The base of a small bench vise stays bolted down while the vise turns on top of it. Heights are from the bench, radii from the pivot axis.

- Bench: four M8 bolts, equally spaced on a 104 mm circle, tightened with a 13 mm socket.
- Vise foot: flat, 81 mm across, underside 15 mm up.
- Pivot screw, from below: 11.85 mm shoulder, 7.3 mm from head to foot; head 18 mm across, 5 mm thick.
- Lock bolt, from below, at radius 27.5 mm: head 20 mm across and 4.5 mm high, with an 8 mm square neck 5 mm long. It travels at least 140° with the foot, must not spin, and needs a stop at each end. It pulls up to 4 kN.
- With the vise locked, both heads stay clear of the bench.
- Nothing beyond radius 70 mm, where the moving jaw passes.
- Unheated garage; 5,000 a year, made by an iron foundry whose moulds part flat.

The two bolt heads need room under the deck. I mill their seats 8 mm above the bench, which leaves a 7 mm deck and gives the 7.3 mm shoulder 0.3 mm of end play.

Sand-cast iron suits the shape and the foundry. A hollow moulded into the underside, 72 mm across and 6 mm deep, saves weight. The drum tapers 3° for draft, and its top is milled flat for the foot.

The lock bolt's slot is 9 mm wide, so the square neck slides but can't turn. Its centre line spans 169°. The neck's corners meet the rounded ends about 2 mm early, which leaves 160° of swivel. The 21 mm track for the bolt's head thins the rim to about 4 mm, the price of a compact drum.

Each lug is 7 mm thick with a 9 mm hole. The hole's centre lies 10.4 mm from the drum, enough for a washer and the socket.

The part in FreeCAD (millimetres):

```python
"""Base."""

import math

import FreeCAD as App
import Part
from FreeCAD import Vector

STOCK = 2  # left on cast faces that are machined
EDGE_R = 3
LOCK_R = 27.5
BASE_D, BASE_H, BASE_DRAFT = 84, 15, 3
LUG_COUNT, LUG_ANGLE = 4, 45
LUG_CIRCLE, LUG_HOLE = 104, 9  # ISO 273 clearance for M8 bench bolts
LUG_W, LUG_H, LUG_FILLET, LUG_EDGE = 20, 7, 7, 1.5
LUG_BLEND = 2  # leaves the top flat under an ISO 7089 washer, and room for a 13 mm socket
HOLLOW_D, HOLLOW_H = 72, 6  # cast
DECK_Z, TRACK_W = 8, 21  # milled under the two bolt heads
SLOT_W = 9
SLOT_ARC = 169
PIVOT_BORE = 12
PIVOT_SEAT_D = 20


def draft(z):
    """How far a drafted face has moved inwards at height z."""
    return z * math.tan(math.radians(BASE_DRAFT))


def lug_plan(z):
    """The hub and its lugs at height z, with a radius at each lug root."""
    hub = BASE_D / 2 - 1 - draft(z)
    half = LUG_W / 2 - draft(z)
    root = LUG_FILLET + draft(z)
    tip = LUG_CIRCLE / 2
    # centre of the root radius, where it meets the hub, and its midpoint
    cx, cy = math.sqrt((hub + root) ** 2 - (half + root) ** 2), half + root
    rx, ry = (c * hub / (hub + root) for c in (cx, cy))
    mid = (math.atan2(cy, cx) - 1.5 * math.pi) / 2
    mx, my = cx + root * math.cos(mid), cy + root * math.sin(mid)

    def at(lug, x, y):
        a = math.radians(LUG_ANGLE + lug * 360 / LUG_COUNT)
        return Vector(x * math.cos(a) - y * math.sin(a), x * math.sin(a) + y * math.cos(a), z)

    plan = []
    for i in range(LUG_COUNT):
        plan += [
            Part.LineSegment(at(i, cx, -half), at(i, tip, -half)),
            Part.Arc(at(i, tip, -half), at(i, tip + half, 0), at(i, tip, half)),
            Part.LineSegment(at(i, tip, half), at(i, cx, half)),
            Part.Arc(at(i, cx, half), at(i, mx, my), at(i, rx, ry)),
            Part.Arc(at(i, rx, ry), at(i + 0.5, hub, 0), at(i + 1, rx, -ry)),
            Part.Arc(at(i + 1, rx, -ry), at(i + 1, mx, -my), at(i + 1, cx, -half)),
        ]
    return Part.Wire([c.toShape() for c in plan])


def top_edges(shape, z):
    return [e for e in shape.Edges if abs(e.CenterOfMass.z - z) < 0.01]


def base_casting():
    lugs = Part.makeLoft([lug_plan(0), lug_plan(LUG_H)], True, True)
    lugs = lugs.makeFillet(LUG_EDGE, top_edges(lugs, LUG_H))
    height = BASE_H + STOCK
    drum = Part.makeCone(BASE_D / 2, BASE_D / 2 - draft(height), height)
    casting = lugs.fuse(drum).removeSplitter()
    blend = [
        e
        for e in top_edges(casting, LUG_H)
        if isinstance(e.Curve, Part.Circle) and e.Curve.Radius > LUG_W
    ]
    return casting.makeFillet(LUG_BLEND, blend)


def base_hollow():
    hollow = Part.makeCone(HOLLOW_D / 2, HOLLOW_D / 2 - 0.5, HOLLOW_H)
    return hollow.makeFillet(EDGE_R, top_edges(hollow, HOLLOW_H))


def arc_slot(width, depth):
    """A round-ended slot along the lock radius, centred on -Y."""
    s, c = math.sin(math.radians(SLOT_ARC / 2)), math.cos(math.radians(SLOT_ARC / 2))
    outer, inner = LOCK_R + width / 2, LOCK_R - width / 2
    # far point of the round end
    ex, ey = LOCK_R * s + width / 2 * c, -LOCK_R * c + width / 2 * s
    outer_left, outer_right = Vector(-outer * s, -outer * c, 0), Vector(outer * s, -outer * c, 0)
    inner_left, inner_right = Vector(-inner * s, -inner * c, 0), Vector(inner * s, -inner * c, 0)
    outline = [
        Part.Arc(outer_left, Vector(0, -outer, 0), outer_right),
        Part.Arc(outer_right, Vector(ex, ey, 0), inner_right),
        Part.Arc(inner_right, Vector(0, -inner, 0), inner_left),
        Part.Arc(inner_left, Vector(-ex, ey, 0), outer_left),
    ]
    wire = Part.Wire([a.toShape() for a in outline])
    return Part.Face(wire).extrude(Vector(0, 0, depth))


top_stock = Part.makeCylinder(BASE_D / 2, 2 * STOCK, Vector(0, 0, BASE_H))
pivot_seat = Part.makeCylinder(PIVOT_SEAT_D / 2, DECK_Z)
pivot_bore = Part.makeCylinder(PIVOT_BORE / 2, BASE_H)
lug_holes = []
for i in range(LUG_COUNT):
    a = math.radians(LUG_ANGLE + i * 360 / LUG_COUNT)
    centre = Vector(LUG_CIRCLE / 2 * math.cos(a), LUG_CIRCLE / 2 * math.sin(a), 0)
    lug_holes.append(Part.makeCylinder(LUG_HOLE / 2, BASE_H, centre))

base = (
    base_casting()
    .cut(base_hollow())
    .cut(top_stock)
    .cut(arc_slot(TRACK_W, DECK_Z))
    .cut(pivot_seat)
    .cut(arc_slot(SLOT_W, BASE_H))
    .cut(pivot_bore)
    .cut(lug_holes)
    .removeSplitter()
)

result = base
Part.show(result)
```
